- Gives a lift motor a flat, firm seat on a round boom tube.
- Datum: the tube's axis and the motor's upright axis, which cross.
- Tube: 66.7 mm outside diameter, wall 1.2 mm.
- Motor: flat base 72 mm across and 5 mm thick, with four M4 threads right through it on a 40 mm circle, at 45 degrees to the tube.
- Screws: M4 x 20, set from inside the tube. Their heads bear on a shoe 22 mm above the tube's axis.
- Three motor leads leave the underside of the motor's base and go down into the tube through an 11 mm way, 29 mm from the motor's axis along the tube. A bonded plastic sleeve, 9 mm inside, lines the way.
- Load: 186 N of thrust upward, 7 N m of torque, and vibration at rotor speed.
- Outdoors, in rain.
- Annual need: 400.

The screws decide the height. A 20 mm screw whose head sits 22 mm above the tube's axis ends at 42 mm. To use all 5 mm of the motor's thread, the seat's top must lie at 37 mm. That leaves 3.6 mm of metal over the tube's crown.

Below, a saddle with 0.2 mm of play on its diameter spreads the clamping force, so that the 1.2 mm wall isn't dented. Its sides reach down to 23 mm above the axis and lie about 0.03 mm off the tube's flanks. Round on round, their shape can't keep the motor from rocking about the tube; friction does. With a modest 1 kN in each screw it holds about 4 x 1 kN x 0.15 x 33 mm = 20 N m, and the thrust, which passes through the tube's axis, has no lever there.

The disc is 76 mm across, slightly wider than the motor's base. It is milled from 6061-T6 aluminium plate, with the saddle cut by a ball mill, and left bare, as this alloy stands rain. Torque asks 7 N m / (4 x 20 mm) = 88 N at each screw, which friction under the clamped base can carry. An 11 mm hole takes the sleeve, which keeps the leads off the metal's edge.

CAD program (CadQuery, mm):

```python
"""Motor seat. Saddle between tube and motor, drawn about the tube's axis."""

import math
import cadquery as cq

BOOM_D = 66.675
LEAD_AT = -29
LEAD_D = 11
SEAT_D = 76
SEAT_FOOT = 23
SEAT_TOP = 37
MOTOR_PCD = 40

seat = (
    cq.Workplane("XY", origin=(0, 0, SEAT_FOOT))
    .circle(SEAT_D / 2)
    .polarArray(MOTOR_PCD / 2, 45, 360, 4)
    .circle(2.25)
    .extrude(SEAT_TOP - SEAT_FOOT)
)
lead = (
    cq.Workplane("XY", origin=(0, LEAD_AT, SEAT_FOOT))
    .circle(LEAD_D / 2)
    .extrude(SEAT_TOP - SEAT_FOOT)
)
boom = cq.Workplane("XZ").circle((BOOM_D + 0.2) / 2).extrude(SEAT_D, both=True)

result = seat.cut(lead).cut(boom)
```
